Eight high-voltage leads rise from the top of a transformer coil and must be held where they leave it, well away from earthed steel.

Use the coil's centre as zero, x across and y to the rear. Six leads, 7 mm over their paper, rise at x = -45, -39, -33, -27, -21 and -15, alternately at y = 182 and 206. Two more, 11 mm thick, rise at (12, 177.5) and (48, 210.5). Two posts of 15.9 mm, which carry other guides higher up, stand at (±64, 144).

You may fix to two insulating blocks. Their facing sides are at x = ±85, from y = 128 to 175, and they rise 84 mm above the coil. They may be grooved, but a spring pocket lies 19 mm behind each face.

Hot oil, full line voltage, fault jolts. 400 a year.

Metal is out, so the cleat is a board of laminated pressboard, which soaks up oil and insulates right through. It is sawn to a rectangle and drilled; nothing in its job needs another outline.

It spans the two blocks and enters each by 6 mm, so it is 182 long. That housing carries it without a screw and leaves 13 mm of block in front of the spring's pocket. The grooves are open to the rear, so the board's ends are glued in. At 16 mm thick it guides each lead over more than its own diameter.

The blocks end at y = 175 but the leads reach 210, so the board runs on to 238. That leaves 22 mm behind the last hole.

Holes are 0.2 mm over the leads: 7.2 and 11.2. In each row the thin leads are 12 mm apart, which leaves 4.8 mm of board between holes. The posts have 16 mm holes and are glued.

The model, in build123d:

```python
"""Lead cleat. x and y run from the coil's centre; z = 0 is the middle of the board's thickness, 305 above that centre and 45 above the coil's top."""

import math
from build123d import *

SIDES = (-1, 1)


def tan(degrees):
    return math.tan(math.radians(degrees))


TAPS = 5
STRIP_W = 250
CORE_BUILD = 75
WINDOW_H = 538
LOOP_H = WINDOW_H + 2 * CORE_BUILD
BOARD_T = 3
PAD_T = 6
PAN_HALF = LOOP_H / 2 + PAD_T  # from the core's middle to the steel frame under and over it, with a pad at each end
COIL_H = 520
DUCT = 5
HV_DUCT = 12
EYE_W, EYE_L, EYE_R = 153, STRIP_W + 2, 3
COIL_BUILD = {"former": (4, 0), "lv inner": (13.5, DUCT), "barrier inner": (6, DUCT), "hv inner": (16.5, HV_DUCT),
              "hv outer": (16.5, HV_DUCT), "barrier outer": (6, HV_DUCT), "lv outer": (13.5, DUCT), "wrap": (1.85, DUCT)}  # build, end duct under it; the wrap fills the window
LAYER = {}  # inside width, length and corner radius, and build
for _k, (_name, (_build, _)) in enumerate(COIL_BUILD.items()):
    _rows = list(COIL_BUILD.values())
    _under, _ducts = sum(row[0] for row in _rows[:_k]), sum(row[1] for row in _rows[:_k + 1])
    LAYER[_name] = (EYE_W + 2 * _under, EYE_L + 2 * (_under + _ducts), _under + EYE_R + _ducts, _build)
INSIDE = {name: sizes[1] / 2 for name, sizes in LAYER.items()}
OUTSIDE = {name: sizes[1] / 2 + sizes[3] for name, sizes in LAYER.items()}
END_BLOCK, END_BLOCK_X = (70, 47, PAN_HALF - COIL_H / 2), 120
TAP_LEAD_D, LINE_LEAD_D, LEAD_PLAY = 7, 11, 0.2  # over their crepe paper
TAP_LEAD_X, TAP_LEAD_PITCH, LINE_LEAD_X, LEAD_INSET = -45, 6, (12, 48), 6  # the taps leave the two middle layers, the line leads the first and the last
TAP_LAYERS = [("hv inner", OUTSIDE["hv inner"] - LEAD_INSET), ("hv outer", INSIDE["hv outer"] + LEAD_INSET)]
HV_LEADS = [*((name, TAP_LEAD_X + k * TAP_LEAD_PITCH, y) for k, (name, y) in enumerate(3 * TAP_LAYERS)),
            ("hv inner", LINE_LEAD_X[0], INSIDE["hv inner"] + LEAD_INSET), ("hv outer", LINE_LEAD_X[1], OUTSIDE["hv outer"] - LEAD_INSET)]
LEAD_D = (TAPS + 1) * [TAP_LEAD_D] + 2 * [LINE_LEAD_D]
COMB, CLEAT_HOUSED = (2 * END_BLOCK_X - END_BLOCK[0], 110, 16), 6  # the cleat's ends are housed in grooves of the pressure blocks
CLEAT = (COMB[0] + 2 * CLEAT_HOUSED, *COMB[1:])
CLEAT_Y = STRIP_W / 2 + BOARD_T + CLEAT[1] / 2
CLEAT_HOLES = [(x, y, d + LEAD_PLAY) for (_, x, y), d in zip(HV_LEADS, LEAD_D)]
COMB_POSTS = [(side * 64, 144, 16) for side in SIDES]
sizes = CLEAT
middle = (0, CLEAT_Y)
leads = CLEAT_HOLES
mitre = 0

length, width, thickness = sizes
with BuildPart() as board:
    with BuildSketch():
        with Locations(middle):
            Trapezoid(length + width * tan(mitre), width, 90 - mitre)
    extrude(amount=thickness / 2, both=True)
    for x, y, d in (*leads, *COMB_POSTS):
        with Locations((x, y)):
            Hole(d / 2)

result = board.part
```
